A small glass cell for liquid samples needs a lid against dust and evaporation. It need not be liquid-tight.

Measure from the cell's rim, a flat 12.5 mm square. Two opposite sides of the mouth are upright and 10 mm apart, save for a bevel in their top 0.5 mm that widens the gap to 10.6 mm at the rim. The other two are 11.3 mm apart at the rim and slope inward at 30° from upright, down to 4 mm apart at 6.3 mm deep. They end at the rim in lips 0.6 mm wide, which the lid should cover without overhanging the body when centred.

Users wear gloves and won't look which way round it goes, so any quarter turn must work. The empty cell weighs only 11 g and must stay put when the lid is lifted.

Vapour and splashes of acetone, ethanol and dilute acid reach it, and it is autoclaved at 121 °C, off the cell. Plan for 5,000 a year; we have a milling bench and no moulding press.

Any grip above 0.11 N would lift the cell, so this lid has play and only its weight, about 0.014 N, holds it. PTFE resists the solvents, acids and heat, and mills cleanly from 6 mm sheet.

The mouth is 10 mm both ways at just one depth: 0.65 / tan 30° = 1.13 mm. The plug is 9.8 mm square and upright to there, so its shoulder centres it within 0.1 mm in every quarter turn. Upright to 2 mm, it would jam, as the slopes are 9.0 mm apart there. From the shoulder a 45° chamfer runs to the tip, 2.8 mm deep, and finds the mouth. The tip's edge is rounded to 0.8 mm and the plug's upright corners to 2.5 mm.

The flange is 12.5 mm square, so it covers the lips and lies flush when centred. At 2.7 mm thick it gives gloved fingers an edge to pinch. Its seat is flat and lands on the rim as the stop. The flange is milled first, then held in soft jaws for seat and plug.

CAD program (OpenSCAD, mm):

```openscad
// Lid. Square flange on z = 0, plug upward; its seat is flat out to the edge, and covers the lips.

$fn = 96;

SIDE = 12.5;
PATH = 10;
LIP = 0.6;
RAMP_ANGLE = 30;  // from upright
MOUTH = SIDE - 2 * LIP;
SLOPE = tan(RAMP_ANGLE);
FLANGE = 2.7;
CORNER_R = 1;
EDGE_R = 0.4;
PLUG_HEIGHT = 2.8;
PLUG_PLAY = 0.2;
PLUG_R = 2.5;  // corners of the plug's root
TIP_R = 0.8;
PLUG = PATH - PLUG_PLAY;
SHOULDER = (MOUTH - PATH) / 2 / SLOPE;
CHAMFER = PLUG_HEIGHT - SHOULDER;  // one lead-in of 45 degrees from tip to shoulder

ARC_STEPS = 24;
eps = 0.01;

function arc(centre, r, from, to) = [
    for (i = [0 : ARC_STEPS])
        let (a = from + (to - from) * i / ARC_STEPS)
            centre + r * [cos(a), sin(a)]
];

// Square block, hulled from a round post in each corner
module block(side, r) {
    c = side / 2 - r;
    hull()
        for (x = [-c, c], y = [-c, c])
            translate([x, y, 0])
                rotate_extrude()
                    children();
}

module flange() {
    block(SIDE, CORNER_R)
        polygon(concat(
            [[0, 0]],
            arc([CORNER_R - EDGE_R, EDGE_R], EDGE_R, -90, 0),
            [[CORNER_R, FLANGE], [0, FLANGE]]
        ));
}

module plug() {
    // The tip's rounding touches the top and the 45 degree lead-in
    tip_x = PLUG_R - CHAMFER - TIP_R * tan(22.5);
    block(PLUG, PLUG_R)
        polygon(concat(
            [[0, -eps], [PLUG_R, -eps], [PLUG_R, SHOULDER]],
            arc([tip_x, PLUG_HEIGHT - TIP_R], TIP_R, 45, 90),
            [[0, PLUG_HEIGHT]]
        ));
}

union() {
    flange();
    translate([0, 0, FLANGE])
        plug();
}
```
